- Upright at the end of each hull rail of a tracked cart. It holds a lifting handle's strut and backs the load tub's end wall.
- Datum: the rail's end, on its top face. The rail is 40 mm wide.
- The tub's end wall stands 70 mm in from the datum.
- A 40 mm square strut meets the outer side, its axis 66 mm up, and rises outward at 48 degrees. The handle is 190 mm further out.
- A plate with a mast or an aerial rod closes the top.
- A lead comes up through a 24 mm hole in the rail, centred 40 mm from the datum, and must reach the top under cover.
- Load: 650 N upward at the handle, taken by one post at worst.
- Outdoors; 100 a year.

A hollow post does three jobs at once: it carries the strut, fills the space up to the end wall, and hides the lead. I saw it from 70 x 40 mm rectangular tube with a 2 mm wall, in S235.

The 70 mm side reaches from the rail's end to the end wall. The 40 mm side equals rail and strut, so the strut's side walls push into the post's side walls and not into the middle of a thin face.

Cut at 48 degrees, the strut's end is 40 / cos 48° = 60 mm tall. Centred 66 mm up, it ends at 96 mm, and that is the post's length.

The handle's 650 N acts 225 mm from the post's middle, which makes 146 N m. With about 7.7 cm³ of section modulus the stress is 19 MPa. The 66 x 36 mm bore leaves the lead's hole fully open. Both cuts are square.

The model, in FreeCAD:

```python
"""Post, drawn lying down: up is +X, and its foot on the rail is at X = 0. The brief's datum, the rail's end, is at Z = -35."""

import FreeCAD as App
import Part
from FreeCAD import Vector

TUBE = 40
TUBE_T = 2
POST_W = 70
POST_L = 96
length = POST_L
wall = TUBE_T
width = TUBE
height = POST_W


def rounded_bar(w, h, radius):
    bar = Part.makeBox(length, w, h, Vector(0, -w / 2, -h / 2))
    return bar.makeFillet(radius, [e for e in bar.Edges if e.BoundBox.XLength > length / 2])


outer = rounded_bar(width, height, 2 * wall)
inner = rounded_bar(width - 2 * wall, height - 2 * wall, wall)

result = outer.cut(inner)
Part.show(result)
```
